- End plate of a probe's clamped body; electronics and battery stand on it under a dome.
- Datum: centre of its upper face, y toward the battery.
- Four M5 rods end here at radius 57.5 mm, at 30°, 150°, 210° and 330°. Each presses down through a 10 mm washer with up to 505 N.
- Below: a drum whose flange starts at radius 61 mm, with M3 threads at radius 64.5 mm, at 45° and every 90° on, and 3 mm dowels at 0° and 180° that pass through. A sleeve's seal reaches 150 mm across.
- Above: a ring on the same screws and dowels, and a sheet-metal tray with M3 screws at (±14, 26), (±27, 18) and (±27, 38). Nuts below cannot be reached.
- The tray's upright stands at y = 2; lead plugs rise in front of it.
- It takes up about 10 W of heat from the tray.
- 20 a year.

Rod load and heat both point to metal: 6061-T6, 4 mm thick, laser-cut to a 150 mm disc, then drilled, tapped and chamfered on the mill.

The rods press 3.5 mm inside the drum's flange. That gives 505 × 3.5 = 1,770 N mm at each rod. Over only 15 mm of width, the stress is 1,770 / (15 × 4² / 6) = 44 MPa, so 4 mm is ample. The thickness also gives the six tray and battery screws 4 mm of M3 thread, and no nuts are needed below.

Leads come up in front of the tray, so a window of 80 × 44 mm is centred at y = −25. It ends at y = −3 and leaves the area under the tray's foot solid for the heat. Its sides stay 7 mm from the nearest rod holes, and its corners have 10 mm radii. These don't keep it from chafing leads, which rub on its edges at the plate's two faces. Sharp edges there would cut into the insulation, so both have a 0.5 mm chamfer all round the window. At the faces, that leaves 6.6 mm to the rod holes.

The model, in CadQuery:

```python
"""Top deck. Its lower face is at z = 0, so the brief's datum, on the upper face, is at z = 4."""

import math
import cadquery as cq

BODY_D = 150
PLATE_T = 4
CLEAR = {2: 2.2, 2.5: 2.9, 3: 3.4, 4: 4.5, 5: 5.3}
DOWEL_SLIP_D = 3.1
BOLT_R = 64.5
RING_SCREW_ANGLES, RING_DOWEL_ANGLES = [45, 135, 225, 315], [0, 180]
ROD_R = 57.5
ROD_ANGLES = [30, 150, 210, 330]
TRAY_SCREWS, CRADLE_SCREWS = [(x, 26) for x in (-14, 14)], [(x, y) for x in (-27, 27) for y in (18, 38)]
CABLE_WINDOW, CABLE_WINDOW_Y = (80, 44, 10), -25
WINDOW_CHAMFER = 0.5  # at both faces, where leads rub


def polar(radius, angle):
    return (radius * math.cos(math.radians(angle)), radius * math.sin(math.radians(angle)))


def around(radius, angles):
    return [polar(radius, angle) for angle in angles]


TOP_DECK_HOLES = [(ROD_R, ROD_ANGLES, CLEAR[5]), (BOLT_R, RING_SCREW_ANGLES, CLEAR[3]), (BOLT_R, RING_DOWEL_ANGLES, DOWEL_SLIP_D)]

window_x, window_y, window_r = CABLE_WINDOW
window = (
    cq.Workplane("XY")
    .center(0, CABLE_WINDOW_Y)
    .rect(window_x, window_y)
    .extrude(PLATE_T)
    .edges("|Z")
    .fillet(window_r)
)

deck = cq.Workplane("XY").circle(BODY_D / 2).extrude(PLATE_T).cut(window)
# All edges along the faces but the two longest, which are the disc's own
deck = deck.faces("|Z").edges().filter(lambda e: e.Length() < BODY_D).chamfer(WINDOW_CHAMFER)

for radius, angles, d in TOP_DECK_HOLES:
    deck = deck.faces(">Z").workplane(origin=(0, 0, PLATE_T)).pushPoints(around(radius, angles)).hole(d)
deck = deck.faces(">Z").workplane(origin=(0, 0, PLATE_T)).pushPoints(TRAY_SCREWS + CRADLE_SCREWS).hole(3)

result = deck
```
